- A pointer that shows by eye when a robot's elbow is at its zero position.
- Sits on a flat pad of the elbow housing, held by one M4 button-head screw at 89 mm from the elbow axis.
- Points straight away from the axis. The pad ends at radius 97; the tip must show clearly beyond it, between radius 110 and 120.
- To each side of the screw, the pad is flat for about 9 mm.
- No load but a careless hand. Workshop air with welding dust and splashes.
- Two per robot: 8,000 a year.

A flat strip is all that a pointer needs here, so it is laser-cut from 1.5 mm steel sheet and zinc plated against the damp. That thickness resists a knock from a hand, and the strip lies flat on its pad without a bend.

It is 10 mm wide, which fits the pad and leaves 2.75 mm of steel on each side of the hole. From the screw it runs 27 mm outward, so the tip stands at radius 116, 19 mm past the pad's edge. The corners are rounded by 1 mm.

The hole is 4.5 mm for the M4 screw. With a single screw the tab can be turned to its exact direction before tightening. In return, only friction holds it there, and a hard knock means setting it again.

CAD program (OpenSCAD, mm):

```openscad
// Mark tab. The origin is the middle of the screw hole, 89 mm from the elbow axis; X points straight away from that axis.

$fn = 96;

CLEAR_4 = 4.5;
MIDDLE = [0, 0];
MARK = [30, 10];
MARK_T = 1.5;
CORNER_R = 1;
eps = 0.01;

module oblong(u0, u1, v0, v1, r) {
    translate([u0 + r, v0 + r])
        offset(r = r)
            square([u1 - u0 - 2 * r, v1 - v0 - 2 * r]);
}

// A flat piece on z = 0, with a hole of diameter d at each of the places.
module plate(t, d, places) {
    difference() {
        linear_extrude(t)
            children();
        for (place = places)
            translate([place[0], place[1], -eps])
                cylinder(d = d, h = t + 2 * eps);
    }
}

plate(MARK_T, CLEAR_4, [MIDDLE])
    oblong(-MARK[1] / 2, MARK[0] - 3, -MARK[1] / 2, MARK[1] / 2, CORNER_R);
```
